- The grip of one valve on a bath mixer, turned 90° by wet, soapy hands. Datum: the valve's flange seat; plus is towards the user.
- Body behind it: a 29 mm square block, its face at −1, with a 25 mm ring that stands up to 0.
- Inside the handle: a fixed collar, 24 mm across, up to +2.5, then a 17 mm hexagon up to +9.
- Plastic adapter on the stem: flange face at +17.5; a 13.2 mm shank with eight ribs, 1.5 mm wide, out to 14.8 mm, up to +26, spaced in steps of 360/14°; four prongs up to +34.5 with barbs 13.7 mm across that catch at +32.5.
- The spout's side is 58 mm from the axis; fingers need 30 mm between.
- Normal torque 1 N·m, worst 6 N·m.
- Polished look; 40,000 a year.

Soapy fingers need width. The handle starts 29 mm square, flush with the block, and flares to about 43 mm under a domed face, so 1 N·m takes 23 N a side. Its corners swing through a radius of about 26 mm, which leaves 32 mm to the spout.

Zinc die casting gives this shape and the fine grooves inside in one shot; it is then polished and chromed. Everything is cored from behind with 1° of draft, and the die parts on the dome's rim, where polishing hides the line.

The hollow is 25.6 mm square and clears the 24 mm collar by 0.8 mm. A recess, 27 mm across and 0.5 mm deep, widens the gap to the ring from 0.3 to about 0.6 mm, so that the handle does not rub on it. The hub has 14 grooves, so the handle can be set square wherever the stem's teeth fall. The groove for the barbs is an undercut and is milled.

The flare is up to 9 mm thick and will be porous in the middle; I accept that for a one-piece grip.

The part in CadQuery (millimetres):

```python
"""Handle."""

import math
import cadquery as cq

DRAFT = 1
RING_D = 25
STEM_TOP = 24
SPLINE_L = 8
HANDLE = (42, 42.5, (14.5, 0.02, 9.5), (14.1, 0.02, 8))
HANDLE_R = (2, 1.6, 1)
DOT_D = 2
DOT_H = 0.4
HOLLOW, HOLLOW_R, HUB_D, DOME_T = 25.6, 4, 18, 2.5
SNAP_D, SNAP_W = 14.2, 3
RING_RECESS, RING_RECESS_H = RING_D + 2, 0.5  # keeps the handle's rim off the body's cast ring
ADAPTER_Z, ADAPTER_D, ADAPTER_L = STEM_TOP - SPLINE_L, 13.2, 10
ADAPTER_T = 1.5
RIB_D, RIB_W, GROOVES = 14.8, 1.5, 14  # 14 grooves over the stem's 24 teeth set the handle square within 1.1 degrees
PRONG_L = 8.5
BARB_Z = ADAPTER_L + PRONG_L - 2


def ribbed(play=0):
    """The handle's socket: room for the adapter's shank, with a groove at each of the 14 places its eight ribs can take."""
    radius = ADAPTER_D / 2 + play
    profile = (
        cq.Sketch()
        .circle(radius)
        .parray(radius, 0, 360, GROOVES)
        .rect(RIB_D - ADAPTER_D, RIB_W + 2 * play)
        .reset()
        .clean()
    )
    return cq.Workplane("XY").placeSketch(profile).extrude(ADAPTER_L + 10 * play, taper=DRAFT)


def flared(shape, radii):
    """A square grip with crowned sides that flares up to a domed face."""
    length, dome, middle, corner = shape
    sections = []
    for share in (0, 1 / 3, 2 / 3, 1):
        z = share * (length + 1)
        m, c = (foot + lean * z + flare * (z / length) ** 3 for foot, lean, flare in (middle, corner))
        section = (
            cq.Sketch()
            .arc((c, -c), (m, 0.0), (c, c))
            .arc((c, c), (0.0, m), (-c, c))
            .arc((-c, c), (-m, 0.0), (-c, -c))
            .arc((-c, -c), (0.0, -m), (c, -c))
            .assemble()
            .vertices()
            .fillet(radii[0] + (radii[1] - radii[0]) * share)
            .reset()
        )
        outline = section.faces().val().outerWire()
        sections.append(outline.moved(cq.Location(cq.Vector(0, 0, z))))
    ball = cq.Workplane("YZ", origin=(0, 0, length - dome)).sphere(dome)
    return (
        cq.Workplane(obj=cq.Solid.makeLoft(sections))
        .intersect(ball)
        .faces("%SPHERE")
        .edges()
        .fillet(radii[2])
    )


def handle_hollow():
    """The room that the die's core leaves in the handle, round the hub and in it."""
    length, dome = HANDLE[:2]
    room = cq.Sketch().rect(HOLLOW, HOLLOW).vertices().fillet(HOLLOW_R)
    recess = cq.Solid.makeCone(RING_RECESS / 2, RING_RECESS / 2 - 0.05, RING_RECESS_H)
    hub = (
        cq.Workplane("XY", origin=(0, 0, ADAPTER_Z + ADAPTER_T))
        .circle(HUB_D / 2)
        .extrude(length, taper=-DRAFT)
    )
    bore_r = ADAPTER_D / 2 + 0.04
    bore = cq.Solid.makeCone(
        bore_r, bore_r - length * math.tan(math.radians(DRAFT)), length, cq.Vector(0, 0, ADAPTER_Z)
    )
    ball = cq.Workplane("YZ", origin=(0, 0, length - dome)).sphere(dome - DOME_T)
    return (
        cq.Workplane("XY")
        .placeSketch(room)
        .extrude(length, taper=DRAFT)
        .union(recess)
        .cut(hub)
        .union(ribbed(0.05).translate((0, 0, ADAPTER_Z)))
        .union(bore)
        .intersect(ball)
    )


def handle_outside():
    dot = cq.Solid.makeCone(
        DOT_D / 2 - 0.1, DOT_D / 2 + 0.1, 2 * DOT_H, cq.Vector(0, 0, HANDLE[0] - DOT_H)
    )
    return flared(HANDLE, HANDLE_R).cut(dot)


# groove for the adapter's barbs
groove = cq.Workplane("XY", origin=(0, 0, ADAPTER_Z + BARB_Z)).circle(SNAP_D / 2).extrude(SNAP_W)

result = handle_outside().cut(handle_hollow()).cut(groove)
```
